This is the pressure body of a small air gripper, and it carries all the other parts. Distances are from its rear face, along the axis; 1,200 a year.

- Length 48; at most 52 thick, with the port side free.
- Piston: 32 mm bore, travelling between 7.5 and 38; air at 0.1 to 0.6 MPa, without oil.
- Rear closure: flange 33.9 × 1.5 lying from 1 to 2.5, spigot 31.9. It must stay in for good against 480 N.
- Rod collar: 33.9 across, from 39.7 to 44.5, with an O-ring 34.6 outside. A DIN 472-34 ring holds it.
- Rear mounting: four M6, 10 deep, on a 34 square.
- Head: four M6 screws on the same square, entering 17 from the front. Two neighbouring ones have 7.98 dowels, 4 deep.
- Two 1/8 taper ports on one side, at 7.5 and 37.5.
- 4 mm round switches on every side.

Switch grooves, screw lobes and a port rib all run the full length, so the outline is extruded in 6063-T6, sawn, then bored and tapped. Hard anodising gives the dry-air bore a wearing surface.

Flat bands 21 from the axis leave 5 mm of wall; the eight grooves come within 2.8 mm of the bore. Each M6 position is one 5 mm hole right through, tapped from both ends.

The rib stands 27 from the axis. That gives 11 mm of metal: 9 for the port and 2 for a 2 mm orifice into the bore. The orifices sit at 7.5 and 37.9, beside the piston's end positions.

The collar's O-ring passes the mouth and then the ring groove, so both have a 20° lead-in with rounded edges. At the rear, a roller sinks a 36 mm step 0.35 deep. The metal closes to 33 over the closure's flange, with no ring or screws.

CAD program (CadQuery, mm):

```python
"""Cylinder body. As staked: its lip lies over the rear closure's flange."""

from math import radians, tan
import cadquery as cq

TAP_DRILL = {5: 4.2, 6: 5.0, 8: 6.8}
SINK = 0.3  # countersink at tapped and reamed mouths
BORE, BODY_L = 32, 48
BOLT_SQUARE, LOBE_R = 34, 5.5  # rear mounting face: 4 x M6 on a square of 34
BAND = 21  # axis to the flat bands
RIB_X, RIB_W, RIB_ROOT_W = 27, 13, 14
SWITCH_D, SWITCH_NECK, SWITCH_ACROSS, SWITCH_OUT = 4.4, 3, 10, 18.5  # grooves for 4 mm round switches
PROFILE_R = 0.5
REAR_THREAD_L = 10
FRONT_THREAD_L = 19
PORT_D = 9.728
PORT_DRILL = 8.5
PORT_Z = (7.5, 37.5)  # the rear port opens, the front port closes
PORT_THREAD_L, PORT_DEPTH = 7.6, 9  # 6.5 of full thread for an R1/8 fitting
ORIFICE_D, ORIFICE_Z = 2, (PORT_Z[0], PORT_Z[1] + 0.4)  # both stay open with the piston on its stops
SEAT_D = 34  # seats of closure and collar
CLOSURE_Z = 1
CLOSURE_FLANGE_L = 1.5
STAKE_D, STAKE_H, LIP_D = 36, 0.35, 33  # a roller sinks a step in the rear face, whose metal closes over the closure as a lip
COLLAR_SEAT_Z = 39.7
RING_GROOVE_D, RING_GROOVE_W = 35.7, 1.6  # for DIN 472-34
LEAD_IN, LEAD_ANGLE = 0.4, 30  # where a seal enters a bore
LEAD_L = LEAD_IN / tan(radians(LEAD_ANGLE))
SEAT_LEAD_ANGLE, SEAT_LEAD_R = 20, 0.3  # the collar's O-ring has a rounded lead-in to ISO 3601-2 at the mouth, and again under the ring groove
SEAT_LEAD_L = LEAD_IN / tan(radians(SEAT_LEAD_ANGLE))
FLANGE_L = 4.8
RING_Z = COLLAR_SEAT_Z + FLANGE_L
DOWEL_SEAT = 8
DOWEL_BODY_L = 4
BOLTS = [(sx * BOLT_SQUARE / 2, sy * BOLT_SQUARE / 2) for sy in (-1, 1) for sx in (-1, 1)]
DOWELS = [(x, y) for x, y in BOLTS if y > 0]  # the two neighbouring head screws that have dowels


def round_piece(points):
    """A round piece about Z, from the (radius, z) corners of its half section."""
    return cq.Workplane("XZ").polyline(points).close().revolve(360, (0, 0), (0, 1))


def hole(d, depth, sink=0.0, drill=0.0, drill_depth=0.0):
    """A hole down from z = 0: countersink, full size to depth, then the tap drill."""
    mouth = [(0, 0), (d / 2 + sink, 0), (d / 2, -sink)] if sink else [(0, 0), (d / 2, 0)]
    below = [(drill / 2, -depth), (drill / 2, -drill_depth)] if drill else []
    tip = max(depth, drill_depth)
    return round_piece([*mouth, (d / 2, -depth), *below, (0, -tip)])


def cutters(cutter, mouths):
    """The cutter at each mouth, given on a workplane whose normal points out of the face."""
    return mouths.eachpoint(cutter.val(), useLocalCoordinates=True)


def body_profile():
    """The extruded outline: four lobes, flat bands, the port rib and eight switch grooves."""
    signs = [(sx, sy) for sx in (-1, 1) for sy in (-1, 1)]
    neck_out = SWITCH_OUT + SWITCH_D / 2
    grooves = [(sx * SWITCH_OUT, sy * SWITCH_ACROSS) for sx, sy in signs]
    necks = [(sx * neck_out, sy * SWITCH_ACROSS) for sx, sy in signs]
    rib = [(BAND, -RIB_ROOT_W / 2), (RIB_X, -RIB_W / 2), (RIB_X, RIB_W / 2), (BAND, RIB_ROOT_W / 2)]
    return (
        cq.Sketch()
        .rect(2 * BAND, BOLT_SQUARE)
        .rect(BOLT_SQUARE, 2 * BAND)
        .push(BOLTS)
        .circle(LOBE_R)
        .reset()
        .polygon([*rib, rib[0]])
        .push(grooves + [(y, x) for x, y in grooves])
        .circle(SWITCH_D / 2, mode="s")
        .reset()
        .push(necks)
        .rect(SWITCH_D, SWITCH_NECK, mode="s")
        .reset()
        .push([(y, x) for x, y in necks])
        .rect(SWITCH_NECK, SWITCH_D, mode="s")
        .reset()
        .clean()
        .vertices()
        .fillet(PROFILE_R)
        .reset()
    )


def cylinder_body(mouth):
    """The body, given the corners of the bore's rear mouth."""
    r, seat, ledge = BORE / 2, SEAT_D / 2, CLOSURE_Z + CLOSURE_FLANGE_L
    bore = round_piece([
        (0, 0), *mouth, (seat, ledge),
        (r + LEAD_IN, ledge), (r, ledge + LEAD_L), (r, COLLAR_SEAT_Z - LEAD_L), (r + LEAD_IN, COLLAR_SEAT_Z),
        (seat, COLLAR_SEAT_Z), (seat, RING_Z - SEAT_LEAD_L), (seat + LEAD_IN, RING_Z),
        (RING_GROOVE_D / 2, RING_Z), (RING_GROOVE_D / 2, RING_Z + RING_GROOVE_W), (seat, RING_Z + RING_GROOVE_W),
        (seat, BODY_L - SEAT_LEAD_L), (seat + LEAD_IN, BODY_L), (0, BODY_L)])
    body = cq.Workplane("XY").placeSketch(body_profile()).extrude(BODY_L).cut(bore)
    lead_ins = body.faces("%CONE").filter(lambda f: f.Center().z > COLLAR_SEAT_Z)
    body = lead_ins.edges("%CIRCLE").fillet(SEAT_LEAD_R)

    rear = cq.Workplane("YX")
    front = cq.Workplane("XY", origin=(0, 0, BODY_L))
    rib = cq.Workplane("YZ", origin=(RIB_X, 0, 0))
    ports = rib.pushPoints([(0, z) for z in PORT_Z])
    orifices = rib.pushPoints([(0, z) for z in ORIFICE_Z])
    return (
        body
        .cut(cutters(hole(6, REAR_THREAD_L, SINK, TAP_DRILL[6], BODY_L), rear.pushPoints(BOLTS)))
        .cut(cutters(hole(6, FRONT_THREAD_L, SINK), front.pushPoints(BOLTS)))
        .cut(cutters(hole(DOWEL_SEAT, DOWEL_BODY_L, SINK), front.pushPoints(DOWELS)))
        .cut(cutters(hole(PORT_D, PORT_THREAD_L, LEAD_IN, PORT_DRILL, PORT_DEPTH), ports))
        .cut(cutters(hole(ORIFICE_D, RIB_X - r + 1), orifices))
    )


step, lip = STAKE_D / 2, LIP_D / 2

result = cylinder_body([(step, 0), (step, STAKE_H), (lip, STAKE_H), (lip, CLOSURE_Z), (SEAT_D / 2, CLOSURE_Z)])
```
